The servo that lifts a humanoid's arm sideways needs a smooth cover. It turns with the servo inside the shoulder's fork, from 0 to 110°.

Datum: the roll axis, x along it toward the horn. The servo is 54 mm square, but from x 24 to 49 its housing is round, 52 mm across, behind a square flange. Its top face, 27 mm above the axis, has M3 threads 7 mm deep at x 18 and −36, 18 mm to each side. The fork's cheeks are at x +58 and −54, and a hub flange behind the servo begins at x −50. The nearest fixed corner of the fork is 44.6 mm from the axis, on the body's side and 7 mm above it; the arm swings away from that side.

Below, a clamp with screw heads reaches 34 mm to each side. On the outer side, a plug holder at x −41 to −27 stands 41 mm from the axis and 11 mm above and below it, with leads going down. Its screwed ears, at x −41 to −31, reach 23 mm above and below the axis and stand 30 mm from it, 32 mm with their screw heads. The arm leaves downward. No load but handling. Four a year; the same cover should fit both shoulders.

A part that turns beside fixed corners should be round about its own axis. The cover is therefore a drum of 42 mm radius, which keeps 2.6 mm from the fork at every angle. Only the skirts reach further, 51.6 mm at their lower edges. The one on the body's side starts below the fork's corner and turns away from it; the lower edge of the outer one is still more than 50 mm from the body's side of the fork at 110°. It is 94 mm long, so it ends 3 mm short of the hub's flange.

The wall is 2.5 mm PA12, printed, since it carries nothing. Straight skirts go down to 30 mm below the axis and pass the clamp's screw heads with more than 5 mm to spare. The drum is open underneath for the arm. Cheeks at both ends close the gap round the servo, with 0.5 mm of play at its square tail. At the horn end the opening's sides are 1.5 mm from the round housing, and the square flange, 2 mm in front, covers the opening's corners.

Four bosses stand on the servo's top. Their screws sit deep in 6.5 mm access holes, clamping 3 mm of plastic.

A notch from x −44.5 to −23, up to 13 mm above the axis, clears the plug holder and its leads. The holder's upper ear stays under the drum, 1.7 mm from its wall; the lower one stands in the notch. The notch is cut on both sides, so one cover serves left and right.

CAD program (FreeCAD, mm):

```python
"""Roll cover. A drum over the shoulder roll servo, open toward the arm."""

import math
import FreeCAD as App
import Part
from FreeCAD import Vector

CLEAR = {3: 3.4, 4: 4.5, 5: 5.5, 6: 6.6}
SIDE, ROW, COLUMNS = 54, 18, (40, 58, 76, 94)  # medium servo
HALF = SIDE / 2
HORN_FACE = 58  # a fork's horn plate from the crossing of its axes
DRUM_R, DRUM_T, DRUM_SKIRT, DRUM_ENDS = 42, 2.5, 30, (-47, 47)
DRUM_NOTCH = (-23, 13)  # for the plug and its leads: front edge, top


def tongue(r, x0, x1):
    """Round about the x axis, with tangents down to the end of the skirt."""
    first, last = Vector(x0, -r, 0), Vector(x0, r, 0)
    sides = Part.makePolygon([first, Vector(x0, -r, -DRUM_SKIRT), Vector(x0, r, -DRUM_SKIRT), last])
    arc = Part.Arc(last, Vector(x0, 0, r), first).toShape()
    return Part.Face(Part.Wire(sides.Edges + [arc])).extrude(Vector(x1 - x0, 0, 0))


def block(x0, x1, y0, y1, z0, z1):
    return Part.makeBox(x1 - x0, y1 - y0, z1 - z0, Vector(x0, y0, z0))


def cylinders(spots, z, d, height):
    return [Part.makeCylinder(d / 2, height, Vector(x, y, z)) for x, y in spots]


DRUM_SCREWS = [(HORN_FACE - z, y) for z in COLUMNS[::3] for y in (-ROW, ROW)]

cover = tongue(DRUM_R, *DRUM_ENDS).cut(tongue(DRUM_R - DRUM_T, *DRUM_ENDS))
cheeks = []
for x in DRUM_ENDS:  # cheeks round the servo's nose and tail
    inner = x - math.copysign(DRUM_T, x)
    cheeks.append(tongue(DRUM_R - 1, min(x, inner), max(x, inner)))
cover = cover.multiFuse(cheeks).removeSplitter()
cover = cover.cut(block(*DRUM_ENDS, -HALF - 0.5, HALF + 0.5, -DRUM_SKIRT, HALF + 0.5))
cover = cover.cut(block(DRUM_ENDS[0] + DRUM_T, DRUM_NOTCH[0], -DRUM_R - 1, DRUM_R + 1, -DRUM_SKIRT - 1, DRUM_NOTCH[1]))
cover = cover.multiFuse(cylinders(DRUM_SCREWS, HALF, 10, 7.5)).removeSplitter()
cover = cover.cut(cylinders(DRUM_SCREWS, HALF, CLEAR[3], 3))
cover = cover.cut(cylinders(DRUM_SCREWS, HALF + 3, 6.5, DRUM_R - HALF - 3))

result = cover.removeSplitter()
Part.show(result)
```
